- A handle that swings out of the left side of a toy handset for play and folds in by 35 degrees for packing.
- Datum: x to the right from the middle, y up from the chin, z out of the face, in mm.
- Pivot: a 7 mm post at (-22, 38), rising from a seat at z -7.55. A 9 mm washer on top sits 6.65 above the seat.
- Detent: a 4 mm ball at (-21.2, 47), pushed up with 13 N from below z -7.5. It should hold the handle at both ends.
- Way out through the case wall: z -7.8 to 2. The wall there lies between the pivot and about x -33.
- Open stop: a fixed face on the pivot's inner side, 7 to 10 from its centre, at 30.5 degrees above the line towards the middle.
- Open, the handset must be at least 100 across; folded, it must fit a pocket 110 wide and 120 high.
- Load: a child's hands, and the 0.1 kg handset held by one grip.
- 60,000 a year.

Open, the handle reaches x = -56, which makes the handset 112 mm across with its partner. Folded, it tucks in under the case's widest part and ends 9 mm below the chin.

It is a hollow ABS shell with 1.5 mm walls, open at the back and injection moulded in a two-plate mould. A 6.5 mm thick arm passes through the case wall to an 11 mm eye on the post, with a 7.2 mm bore. The washer leaves 0.15 mm of play, so the handle swings but doesn't rattle. Two ribs carry the arm on into the shell.

Beyond the eye a heel meets the fixed stop. It has two 3.2 mm holes, 9 mm from the pivot and 35 degrees apart, for the ball. The ball holds with 13 x tan 53° x 9 = 155 N mm before friction; the handset's weight, under 30 mm from the pivot, makes less than 30 N mm.

The model, in CadQuery:

```python
"""Left grip."""

import math
import cadquery as cq

WALL = 1.8
THIN = 1.5
DRAFT, PIN_DRAFT = 0.8, 0.6
SIDES = (1, -1)
RUN = 0.2
GRIP = ((34.6, 45), (56, 13.6), (56, 10.6), (50.6, 0.4), (48.6, 0.4), (34.2, 19), (35.4, 24), (33, 27.4), (32.4, 35))
GRIP_X, GRIP_Y, GRIP_SWING, GRIP_FLOOR, GRIP_TOP, GRIP_EYE_D, GRIP_ARM_T = 22, 38, 35, -7.5, 9, 11, 6.5
GRIP_ARM = ((19.8, 33.6), (33.6, 27.6), (34.4, 33.2), (23.6, 41))
GRIP_ARM_CORE = ((25.4, 33), (32.2, 30), (32.5, 32.4), (27.8, 35.9))
GRIP_POST_D = 7
GRIP_HEEL = ((4, 58), (10, 78), (12, 90), (12, 112), (12, 136), (10, 149), (4, 149))  # (radius, angle); its last edge meets a buttress when the grip is open
DETENT_R = 9
DETENT_ANGLE = 95
DETENT_HOLE = 3.2


def turned(radius, angle):
    return radius * math.cos(math.radians(angle)), radius * math.sin(math.radians(angle))


def slope(angle):
    return math.tan(math.radians(angle))


def inside(points, by):
    area = sum(a[0] * b[1] - a[1] * b[0] for a, b in zip(points, (*points[1:], points[0])))
    by *= math.copysign(1, area)
    points, out = [cq.Vector(*p) for p in points], []
    for k, p in enumerate(points):
        before = (p - points[k - 1]).normalized()
        after = (points[(k + 1) % len(points)] - p).normalized()
        middle = (before + after).normalized()
        reach = by / middle.dot(before)
        out.append((p.x - middle.y * reach, p.y + middle.x * reach))
    return out


def oblong(x, y, length, width):
    return ((x - length / 2, y - width / 2), (x + length / 2, y - width / 2), (x + length / 2, y + width / 2), (x - length / 2, y + width / 2))


def prism(points, start, end, draft):
    """The outline drawn from start to end; with draft it narrows on its way."""
    low = [cq.Vector(*p, start) for p in points]
    high = [cq.Vector(*p, end) for p in inside(points, (end - start) * slope(draft))]
    sides = [(low[k - 1], low[k], high[k], high[k - 1]) for k in range(len(low))]
    faces = [cq.Face.makeFromWires(cq.Wire.makePolygon(corners, close=True)) for corners in (low, high, *sides)]
    return cq.Workplane(obj=cq.Solid.makeSolid(cq.Shell.makeShell(faces)))


def post(x, y, d, start, end, draft=DRAFT):
    """A round boss or core pin, d across at start; it narrows towards its end."""
    high = end - start
    return cq.Workplane(obj=cq.Solid.makeCone(d / 2, d / 2 - high * slope(draft), high, cq.Vector(x, y, start), cq.Vector(0, 0, 1)))


def round_pivot(radius, angle):
    x, y = turned(radius, angle)
    return GRIP_X + x, GRIP_Y + y


def make_right_grip():
    pocket = prism(inside((*GRIP[:2], (49.8, 0), *GRIP[5:]), THIN), GRIP_FLOOR, GRIP_TOP - THIN, 1.5)
    for (_, y), s in zip(GRIP_ARM[1:3], SIDES):  # two ribs carry the arm on
        pocket = pocket.cut(prism(oblong(42, y + s * 0.7, 24, 1.4), GRIP_FLOOR, GRIP_TOP, -PIN_DRAFT))

    grip = (
        prism(GRIP, GRIP_FLOOR, GRIP_TOP, 1.5)
        .union(prism(GRIP_ARM, GRIP_FLOOR, GRIP_FLOOR + GRIP_ARM_T, PIN_DRAFT))
        .union(post(GRIP_X, GRIP_Y, GRIP_EYE_D, GRIP_FLOOR, GRIP_FLOOR + GRIP_ARM_T))
        .union(prism([round_pivot(*p) for p in GRIP_HEEL], GRIP_FLOOR, GRIP_FLOOR + GRIP_ARM_T - 2, PIN_DRAFT))
        .cut(pocket)
        .cut(prism(GRIP_ARM_CORE, GRIP_FLOOR, GRIP_FLOOR + GRIP_ARM_T - WALL, 1))
        .cut(post(GRIP_X, GRIP_Y, GRIP_POST_D + RUN, GRIP_FLOOR, 0, PIN_DRAFT))
    )
    for turn in (0, GRIP_SWING):
        grip = grip.cut(post(*round_pivot(DETENT_R, DETENT_ANGLE + turn), DETENT_HOLE, GRIP_FLOOR, 0, PIN_DRAFT))
    return grip


result = make_right_grip().mirror("YZ")
```
